The gear guard of a cable stripper is open toward the machine's side frame, and one gap is left there, above the block that carries the blade shaft. Measured from the shaft's lowest axis, a fixed shield ends 40 mm in front and a fixed plate begins 39 mm behind. The guard's welded sheet steel rim has an inside radius of 138.5 mm about that same axis and starts 6 mm out from the frame. The shield reaches 2 mm out from the frame, the plate 12 mm. The block rises 12 mm; its grease nipples stick out about 15 mm and reach 54 mm above the axis when it is down. With the guard off, the shaft must lift straight up. It carries no load. 300 a year.

If this cover stayed on the machine, it would block the shaft's way up. It therefore belongs to the guard: a flat piece of 1.5 mm DC01, like the sheet it is welded to, laser cut with an arc that fits inside the rim.

The nipples set its lower edge. At full lift they reach 54 + 12 = 66 mm above the axis, so the edge is at 68 mm.

In front it overlaps the shield by 10 mm, with 4 mm of air between the two, so a finger finds no straight way in. At the rear the plate stands out too far to overlap, and the edge stops 2 mm short of it. Both lower corners are rounded to 4 mm. It has no holes, because the weld along the arc is its only fixing.

The part in build123d (millimetres):

```python
"""Gear guard lintel. Closes the inner side above the sliding block, between shield and idler plate, and comes off with the guard.
Drawn flat: the origin is on the blade shaft's lowest axis, x runs to the rear, y up and z out from the frame."""

from build123d import *

ROLLER_Z, CENTRES = 660, 90
BLADE_Z = ROLLER_Z + CENTRES  # the blade shaft at its lowest
WINDOW = 76
PLATE_CORNER = 4
BLOCK_ABOVE = 59
IDLER_PLATE_Y = WINDOW / 2 + 1
GUARD_SHEET = 1.5
GEAR_GUARD = (BLADE_Z, 140, 63, 190, 42)
SHIELD_GAP = 2
LINTEL_LAP, LINTEL_Z = 10, BLADE_Z + BLOCK_ABOVE + 9

front, rear = -WINDOW / 2 - SHIELD_GAP - LINTEL_LAP, IDLER_PLATE_Y - SHIELD_GAP
with BuildPart() as lintel:
    with BuildSketch() as flat:
        Circle(GEAR_GUARD[1] - GUARD_SHEET)
        with Locations((front, LINTEL_Z - BLADE_Z)):
            Rectangle(rear - front, GEAR_GUARD[1], align=(Align.MIN, Align.MIN), mode=Mode.INTERSECT)
        fillet(flat.vertices().group_by(Axis.Y)[0], PLATE_CORNER)
    extrude(amount=GUARD_SHEET)

result = lintel.part
```
